- Closes the side of a pallet shuttle between its wheels, over the lift cranks.
- Datum: the cart's mid-length, y along it; z up from the rails' underside; x outward from the cart's centre.
- Rests on two guide blocks whose outer faces are at x = 428, with M4 threads 8 mm deep at y = ±91 and ±139, z = 111.
- Wheels begin at y = ±292.5.
- The crank rollers' screw heads reach x = 425.
- Rail ledge below at z = 50, rail web at x = 486; the lowered lift strip's inner plates are at z = 161.
- Must come off to service the crank rollers.
- No load but its own weight and knocks.
- 600 a year.

This is a flat cover between two wheels, so 2 mm cold-rolled sheet, laser cut and powder coated, is all it takes. At 576 mm long it ends 4.5 mm short of each wheel. It runs from z = 56 to 150, which keeps 6 mm above the ledge and 11 mm under the lowered strip.

It lies flat on the guide blocks, 3 mm outside the turning screw heads. A folded edge would stiffen it, but the sheet needs no more stiffness.

Four M4 screws hold it. Their holes are 5.5 mm, because the two blocks are separate pieces and their spacing varies. The ends reach 149 mm past the last screws, which is acceptable for a sheet that carries nothing. Corners are rounded to 8 mm.

CAD program (build123d, mm):

```python
"""Side guard, drawn lying flat.

Here x runs along the cart from its mid-length (the brief's y), y up from the rails' underside (its z),
and z outward from the guide blocks' outer faces (its x, less 428).
"""

from functools import cache
from build123d import *

SKIN = 2
LOOSE_4 = 5.5
GUIDE_Y = 115
GUIDE_Z = 111
GUIDE_DOWELS = [(-24, 0), (24, 0)]
GUARD_SCREWS = GUIDE_DOWELS
GUARD_L, GUARD_Z = 576, (56, 150)


def holes(points, d):
    """Round holes in the open sketch."""
    with Locations(*points):
        Circle(d / 2, mode=Mode.SUBTRACT)


@cache
def make_side_guard():
    with BuildPart() as guard:
        with BuildSketch():
            with Locations((0, sum(GUARD_Z) / 2)):
                RectangleRounded(GUARD_L, GUARD_Z[1] - GUARD_Z[0], 8)
            holes([(e * GUIDE_Y + u, GUIDE_Z + v) for e in (-1, 1) for u, v in GUARD_SCREWS], LOOSE_4)
        extrude(amount=SKIN)
    return guard.part


result = make_side_guard()
```
